This link of a robot wrist rolls with the forearm's reducer and carries the tilting tool housing. Datum: tilt axis on the roll axis; x toward the tool, y left.

- x −310: reducer output, 70 mm recess, twelve M6 on an 88 mm circle. A seal sleeve, 114 bore, 12.5 long, fits round it.
- A drive shaft on the roll axis has bearings of 55 mm outside at x −302 to −292 and −256 to −243.
- x −190: mitre gears in oil, in a room about 100 mm across. Cross shafts leave both sides in 68 mm housings; belts run outside from there to x 0, each under a side cover with a gasket, screwed to the cheek.
- x 0: left, a reducer with 96 mm body seats at y 78; right, a 100 × 10 bearing at y −65 to −75.
- Tilting housing: 120 wide, 62 radius.

Load: 45 kg, 320 mm ahead; roll torque 520 N m, tilt 450. IP64. 400 a year.

Two cheeks have to carry the tilt axis and, behind them, a closed room has to hold the oil. One casting gives both, and keeps all seats in one piece. At 400 a year I sand cast it in A356, on its side, with one core for the gap and the gear room.

The gap is 124 mm, 2 mm clear on each side of the housing. The cheeks are 16 mm thick and about 140 mm high, which leaves 20 mm round the 100 mm bearing. Where they begin, at x −123, the load bends them with 45 × 9.81 × 0.443 = 196 N m; three times that for acceleration is 11 MPa, if the left cheek takes it alone, since only its reducer holds the tilt. Rolled a quarter turn, the load pushes along the tilt axis and bends the left cheek the thin way, again alone, since the right bearing floats: 3 × 45 × 9.81 × 0.123 = 163 N m, or 27 MPa. The load's 320 mm lever also turns the housing, and against that the right bearing does hold: 424 N m over the 140 mm between the cheeks pull one and push the other with 3.0 kN, 1.4 MPa more. These 29 MPa are the worst case, and A356-T6 yields at about 165 MPa. So stiffness and pouring set the wall.

The rear wall is 17 mm, and its twelve screws go in from the front, through the throat. That opening is faced for a cover with an O-ring. The right bearing's seat is a sliding H7 with 0.5 mm to float, so the left reducer alone locates the housing. M12 oil holes open above and below the gears.

The part in build123d (millimetres):

```python
"""Fork."""

import functools
import math
from collections import namedtuple
from build123d import *

ARM_L = 1020
X, Y, Z = Vector(1, 0, 0), Vector(0, 1, 0), Vector(0, 0, 1)
SIDE = Plane((0, 0, 0), X, -Y)  # seen from the right: x ahead, y up
STOCK = 3  # on cast faces that are machined
LEAD = 0.5  # lead-in on turned edges and milled seats
RING_ENTRY = (2, 30)  # lead-in of a seat into which an O-ring is pushed: long, and its angle to the axis
SLIP = 0.04
CORD_ROOM = (2.7, 1.55)
POINT = 140  # drill point
PITCH = {3: 0.5, 4: 0.7, 5: 0.8, 6: 1, 8: 1.25, 10: 1.5, 12: 1.75, 16: 2}
CLEAR = {3: 3.4, 4: 4.5, 5: 5.5, 6: 6.6, 8: 9, 10: 11, 12: 13.5, 16: 17.5}
CLIP = {20: (19, 1.2, 1.3, 2.6, 4), 25: (23.9, 1.2, 1.3, 3, 4.4), 30: (28.6, 1.5, 1.6, 3.5, 5), 50: (47, 2, 2.15, 5.1, 6.9),
        35: (37, 1.5, 1.6, 3.4, 5.4), 42: (43.2, 1.5, 1.6, 2.3, 0), 55: (58, 2, 2.15, 5, 6.8), 75: (78, 2.5, 2.65, 6.6, 7.8)}
B6006 = (30, 55, 13)
B6816 = (80, 100, 10)
Cut = namedtuple("Cut", "name kind at points d depth above start", defaults=(0, 0))
CENTRE = [(0, 0)]


def face(x, y, z, out, right=None):
    """The plane through a point that looks toward out."""
    return Plane((x, y, z), right or (Y if abs(out.X) > 0.9 else X), out)


def polar(radius, angle):
    return radius * math.cos(math.radians(angle)), radius * math.sin(math.radians(angle))


def ring(circle, count, start=0.0):
    return [polar(circle / 2, start + k * 360 / count) for k in range(count)]


def grid(xs, ys):
    return [(x, y) for y in ys for x in xs]


def both(v):
    return -v, v


def across(width, height, x=0, y=0):
    """Two corners of a rectangle."""
    return [(x + s * width / 2, y + s * height / 2) for s in both(1)]


def ring_room(name, at, spigot, start):
    """For an O-ring round a spigot."""
    return Cut(f"{name} O-ring room", "recess", at, CENTRE, spigot + 2 * CORD_ROOM[0], CORD_ROOM[1], 0, start)


def setting_slot(at, start, end, depth):
    """Along the plane's x. A setting plate drops into such slots on two links when their axis stands at zero."""
    return Cut("setting slot", "keyseat", at, [(start, 0), (end, 0)], SETTING_W, depth)


PILOT_H = 6
OIL_PLUG = 12
SETTING_W = 6
BELT_PITCH = 5
A4_SEAT_X = 680
A4_OUT = 30
A4_PILOT = 70
A4_OUT_POINTS = ring(88, 12, 15)
SEAL = (120, 140, 12)
A4_SLOT_R = 74
TRACK_BORE = 114
TRACK_L = 12.5
SIDE_TEETH = 44
SIDE_BELT_TEETH = 120
APEX = -(SIDE_BELT_TEETH - SIDE_TEETH) * BELT_PITCH / 2  # where both mitre pairs meet, from the wrist centre
MITRE_BACK = 53
SHIM = 0.5  # each mitre gear is set to its mounting distance by a pack of shims, picked in steps of 0.05; here it is the room left for a pack on each side of the drive shaft's front bearing
FORK_REAR = A4_SEAT_X + A4_OUT - ARM_L
FORK_BODY, THROAT, FORK_R, CHEEK, FORK_ROOM, FORK_WALL = -292, -123, 70, (62, 78), 106, 17
FORK_DRAFT = 1.4  # by which the parting line stands proud of the side faces
IDLER_AT, IDLER_THROW = (APEX / 2, 17), 3  # a ball bearing on an eccentric pin tensions each belt
CARTRIDGE_D = 68
CARTRIDGE_SCREWS = ring(84, 4, 45)
TRUNNION_BEARING = CHEEK[0] + 3
QUILL_BEARING = APEX - MITRE_BACK
QUILL_SHOULDER = QUILL_BEARING - B6006[2]
A5_BODY = 96
A5_CASE_POINTS = [p for p in ring(107, 16, 11.25) if p[0] > -40]
COVER_REAR = -282
COVER_SCREWS, NOSE_SCREWS = grid((-262, -180, -112, -52), both(61)), [polar(65.5, a) for a in (-90, -30, 30, 90)]
THROAT_SIZE = (120, 136)
THROAT_PILOT = 110
THROAT_SCREWS = grid(both(45), both(56))
FORK_NECK = face(FORK_REAR, 0, 0, -X)
FORK_BACK = [Cut("spigot face", "recess", FORK_NECK.offset(4), CENTRE, SEAL[0] + 14, 0, 5), Cut("spigot", "boss", FORK_NECK.offset(4), CENTRE, A4_PILOT - SLIP, 4, 0, SEAL[0] + 14),
             Cut("sleeve seat", "boss", FORK_NECK, CENTRE, TRACK_BORE, TRACK_L + 0.5, 0, SEAL[0] + 14),
             Cut("neck", "boss", FORK_NECK.offset(-TRACK_L - 0.5), CENTRE, SEAL[0], FORK_BODY - 1.5 - FORK_REAR - TRACK_L, 0, SEAL[0] + 14),
             Cut("quill bearing seat", "seat", FORK_NECK.offset(4), CENTRE, B6006[1], QUILL_BEARING + SHIM - FORK_REAR + 4, 0, 48),
             Cut("circlip groove", "groove", face(QUILL_SHOULDER - SHIM - CLIP[55][1], 0, 0, -X), CENTRE, CLIP[55][0], CLIP[55][2], 0, B6006[1]),
             Cut("screw holes", "drill", FORK_NECK, A4_OUT_POINTS, CLEAR[6], FORK_WALL + 2)]
FORK_FRONT = [Cut("throat face", "face", face(THROAT, 0, 0, X), across(THROAT_SIZE[0] + 1, 2 * FORK_R + 8), 0, 0, 2),
              Cut("cover seat", "recess", face(THROAT, 0, 0, X), CENTRE, THROAT_PILOT, PILOT_H, 0, FORK_ROOM), Cut("cover threads", "tap", face(THROAT, 0, 0, X), THROAT_SCREWS, 6, 15),
              Cut("screw faces", "flat", face(FORK_REAR + FORK_WALL, 0, 0, X), ring(83, 12, 15), 16, 0, 2),  # set inward, so that the chuck passes between the cheeks
              ring_room("cover", face(THROAT, 0, 0, X), THROAT_PILOT, THROAT_PILOT), setting_slot(face(FORK_R + 2, 0, 0, X), CHEEK[0] - 3, CHEEK[1] + 3, 5)]
FORK_OIL = [Cut("oil thread", "tap", face(APEX, 0, s * FORK_R, Z * s), CENTRE, OIL_PLUG, 21, 2.5) for s in both(1)]


def cheek_cuts(side):
    at = face(0, side * CHEEK[1], 0, Y * side)
    cuts = [Cut("side face", "face", at, [(FORK_BODY - 3, -FORK_R - 3), (FORK_R + 3, FORK_R + 3)], 0, 0, 5), Cut("cartridge seat", "seat", at, [(APEX, 0)], CARTRIDGE_D, 42),
            Cut("cartridge threads", "tap", at, [(APEX + u, v) for u, v in CARTRIDGE_SCREWS], 4, 12), Cut("idler thread", "tap", at, [(IDLER_AT[0] + IDLER_THROW, IDLER_AT[1])], 5, 18), Cut("cover threads", "tap", at, COVER_SCREWS, 5, 18),
            Cut("nose threads", "tap", at, NOSE_SCREWS, 4, 18)]
    if side > 0:
        return [*cuts, Cut("A5 reducer seat", "seat", at, CENTRE, A5_BODY, 17), Cut("A5 reducer threads", "tap", at, A5_CASE_POINTS, 5, 11.5),  # blind, since they lie inside the gasket
                setting_slot(at, FORK_BODY - 5, COVER_REAR - 5, CHEEK[1] - A4_SLOT_R)]
    return [*cuts, Cut("bearing lip", "recess", at, CENTRE, B6816[1] - 6, 17), Cut("trunnion bearing seat", "seat", at, CENTRE, B6816[1], CHEEK[1] - TRUNNION_BEARING + 0.5, 0, B6816[1] - 6)]  # H7: the outer ring slides in, and floats by 0.5


def disc(d, start, end, at=Plane.XY, d_end=None, mode=Mode.ADD):
    """A cylinder, or a cone to d_end, along the plane's normal."""
    with Locations(at.offset(start)):
        if d_end:
            Cone(d / 2, d_end / 2, end - start, align=(Align.CENTER, Align.CENTER, Align.MIN), mode=mode)
        else:
            Cylinder(d / 2, end - start, align=(Align.CENTER, Align.CENTER, Align.MIN), mode=mode)


def block(xs, ys, zs, at=Plane.XY, mode=Mode.ADD):
    with Locations(at.location * Pos(min(xs), min(ys), min(zs))):
        Box(*(abs(b - a) for a, b in (xs, ys, zs)), align=Align.MIN, mode=mode)


def spun(points):
    """The solid of revolution about z with this outline of (diameter, z)."""
    return Solid.revolve(Face(Wire.make_polygon([(d / 2, 0, z) for d, z in points])), 360, Axis.Z)


def drilled_depth(c):
    return c.depth + {"tap": 3 * PITCH.get(c.d, 0), "ream": 1.5}.get(c.kind, 0)


def drill_d(c):
    if c.kind == "ream":
        return round(c.d) - 0.5 if c.d > 13 else round(c.d - 0.2, 1)
    return round(c.d - PITCH[c.d] + 0.001, 1) if c.kind == "tap" else c.d


def cutters(c):
    """The room that a machined feature leaves."""
    top, low = c.above + 0.01 * (c.kind != "groove"), -c.depth
    if c.kind in ("face", "pocket", "outline"):
        (x0, y0), (x1, y1) = c.points
        outline = Face.make_rect(x1 - x0, y1 - y0)
        outline = outline.fillet_2d(c.d / 2, outline.vertices()) if c.d else outline
        if c.kind == "outline":
            outline = Face(Face.make_rect(x1 - x0 + 2 * c.start, y1 - y0 + 2 * c.start).outer_wire(), [outline.outer_wire()])
        return [c.at.location * Pos((x0 + x1) / 2, (y0 + y1) / 2, low) * Solid.extrude(outline, Z * (top + 2 - low))]
    if c.kind == "keyseat":
        (x0, y), (x1, _) = c.points
        ends = [Solid.make_cylinder(c.d / 2, top + 2 - low, Plane((x, y, low))) for x in (x0, x1)]
        return [c.at.location * Solid.make_box(x1 - x0, c.d, top + 2 - low, Plane((x0, y - c.d / 2, low))).fuse(*ends).clean()]
    if c.kind == "boss":
        outline = [(c.d - 2 * LEAD, top), (c.d, -LEAD), (c.d, low), (c.start, low), (c.start, top)]
    elif c.kind in ("seat", "lead"):
        outline = [(0, top), (c.d + 2 * (LEAD + top), top), (c.d, -LEAD), *[(c.d, low)] * (c.kind == "seat"), (0, low)]
    elif c.kind == "entry":
        long, angle = RING_ENTRY
        outline = [(0, top), (c.d + 2 * (long + top) * math.tan(math.radians(angle)), top), (c.d, -long), (c.d, low), (0, low)]
    elif c.kind in ("drill", "tap", "ream"):
        d, deep = drill_d(c), -drilled_depth(c)
        outline = [(0, top), (c.d, top), *([(c.d, low), (d, low)] if d < c.d - 0.1 else []), (d, deep), (0, deep - d / 2 / math.tan(math.radians(POINT / 2)))]
    else:
        top += c.kind != "groove" and c.above > 0
        outline = [(0, top), (c.d, top), (c.d, low), (0, low)]
    return [c.at.location * Pos(x, y) * spun(outline) for x, y in c.points]


def machine(*lists):
    """Cuts the faces, seats and holes of these lists."""
    for cuts in lists:
        for c in cuts:
            add(cutters(c), mode=Mode.SUBTRACT, clean=False)


@functools.cache
def fork_outer():
    with BuildPart() as fork:
        with BuildSketch(SIDE) as side:
            Circle(FORK_R + FORK_DRAFT)
            with Locations((FORK_BODY / 2, 0)):
                Rectangle(-FORK_BODY, 2 * (FORK_R + FORK_DRAFT))
            chamfer(side.vertices().group_by(Axis.X)[0], 6)
        extrude(amount=CHEEK[1] + 4, both=True, taper=1)
        disc(SEAL[0] + 2 * STOCK, FORK_REAR - 8, FORK_BODY + 1, face(0, 0, 0, X))
    return fork.part


@functools.cache
def fork_room():
    """The gap between the cheeks, and the bevel gears' room."""
    with BuildPart() as room:
        block((THROAT + 2, FORK_R + 40), both(CHEEK[0]), both(FORK_R + 25))
        floor, boss = FORK_REAR + FORK_WALL + 2, QUILL_BEARING + 4
        add(face(0, 0, 0, X).location * spun([(0, FORK_REAR - 40), (48, FORK_REAR - 40), (48, boss), (64, boss), (66, floor), (FORK_ROOM, floor), (FORK_ROOM, THROAT + 5), (0, THROAT + 5)]))
    return room.part


with BuildPart() as fork:
    add(fork_outer())
    add(fork_room(), mode=Mode.SUBTRACT)
    machine(FORK_BACK, FORK_FRONT, cheek_cuts(1), cheek_cuts(-1), FORK_OIL)

result = fork.part
```
